This is the motor's half of a flexible coupling that drives a vacuum pump at 1,400 r/min with 1.2 N m.

Distances run from the end of the motor shaft, which is 14 mm in diameter and 30 mm long. Its key is 5 mm wide and stands 2 mm proud, from 4 to 26 mm behind the end. The motor's spigot leaves 27.5 mm of shaft free.

The pump's half faces it. That half's flat floor is 12 mm ahead of the shaft end. From it, two jaws in opposite quarters reach 10 mm back towards the motor. They are 30 mm across outside, and their sides lie 3 mm from the centre planes. A rubber cross fills the space from 1.2 to 11.8 mm ahead; it is 29 mm across, with legs 6.2 mm thick.

The hub is fitted to the motor first, then passes through a 70 mm hole. It runs in room air with some oil mist. It must not creep along the shaft. We build 3,000 a year.

The hub needs two jaws that fill the quarters left free by the pump's half. They are 30 mm across outside and 10 mm long, with sides 3 mm from the centre planes. That leaves 6 mm gaps, which grip the 6.2 mm rubber legs without backlash. Each jaw pushes with 1,200 / (2 × 10.5) = 57 N, or about 0.7 MPa on the rubber. The jaws stop 1 mm short of the other hub's floor.

The 14 mm bore has a keyway 5 mm wide, broached right through. It lies in a gap between the jaws and so doesn't cut them. The hub reaches 22 mm back from its floor and covers 17 mm of the key, which sees 171 N / (17 × 2) = 5 MPa.

An M4 set screw bears on the key and stops the hub from creeping. It runs in a collar 42 mm in diameter and 8 mm wide.

Free-cutting steel suits a part that is mostly turned from bar. Nickel plating keeps off rust.

CAD program (build123d, mm):

```python
"""Motor hub.

z = 0 is the floor between the jaws, 1 mm ahead of the end of the motor shaft, and z points to the pump.
"""

from build123d import *

LEAD = 0.5  # lead-in chamfer
HUB_D = 30
COLLAR_OUT = 42
JAW_L = 10
CUSHION_LEG = 6
PUMP_HUB_L = 14
MOTOR_HUB_L = 22
COLLAR_SPAN = (9, 17)
PUMP_SHAFT = 12
MOTOR_SHAFT = 14
KEY = {12: (4, 2.5, 1.8), 14: (5, 3, 2.3)}  # DIN 6885: width, depth in the shaft, depth in the hub
UP = (Align.CENTER, Align.CENTER, Align.MIN)
CUT = Mode.SUBTRACT


def facing(way, *points):
    return Locations(*[Plane(point, z_dir=way) for point in points])


def half_section(points):
    """The face between the z axis and an outline of (r, z)."""
    ends = [(0, z) for r, z in (points[-1], points[0]) if r]
    return Face(Wire.make_polygon([(r, 0, z) for r, z in [*points, *ends]]))


def shaft(start, *steps):
    """The outline of a stepped shaft, from (diameter, end) of each step, with a lead-in at each end."""
    points = []
    for d, end in steps:
        points += [(d / 2, start), (d / 2, end)]
        start = end
    (r0, z0), (r1, z1) = points[0], points[-1]
    return [(r0 - LEAD, z0), (r0, z0 + LEAD), *points[1:-1], (r1, z1 - LEAD), (r1 - LEAD, z1)]


MOTOR_HUB = shaft(-MOTOR_HUB_L, (HUB_D, -COLLAR_SPAN[1]), (COLLAR_OUT, -COLLAR_SPAN[0]), (HUB_D, JAW_L))
SET_SCREW_Z = {PUMP_SHAFT: -PUMP_HUB_L / 2, MOTOR_SHAFT: -sum(COLLAR_SPAN) / 2}
outline = MOTOR_HUB
bore = MOTOR_SHAFT

width, _, depth = KEY[bore]
with BuildPart() as half:
    revolve(half_section(outline), Axis.Z)
    with BuildSketch():
        Circle(HUB_D)
        with PolarLocations(0, 2), Locations((CUSHION_LEG / 2, CUSHION_LEG / 2)):
            Rectangle(HUB_D / 2, HUB_D / 2, align=Align.MIN, mode=CUT)
    extrude(amount=JAW_L, mode=CUT)
    Hole(bore / 2)
    Box(bore / 2 + depth, width, 3 * MOTOR_HUB_L, align=(Align.MIN, Align.CENTER, Align.CENTER), mode=CUT)
    with facing((1, 0, 0), (0, 0, SET_SCREW_Z[bore])):
        Cylinder(2, COLLAR_OUT, align=UP, mode=CUT)

result = half.part
```
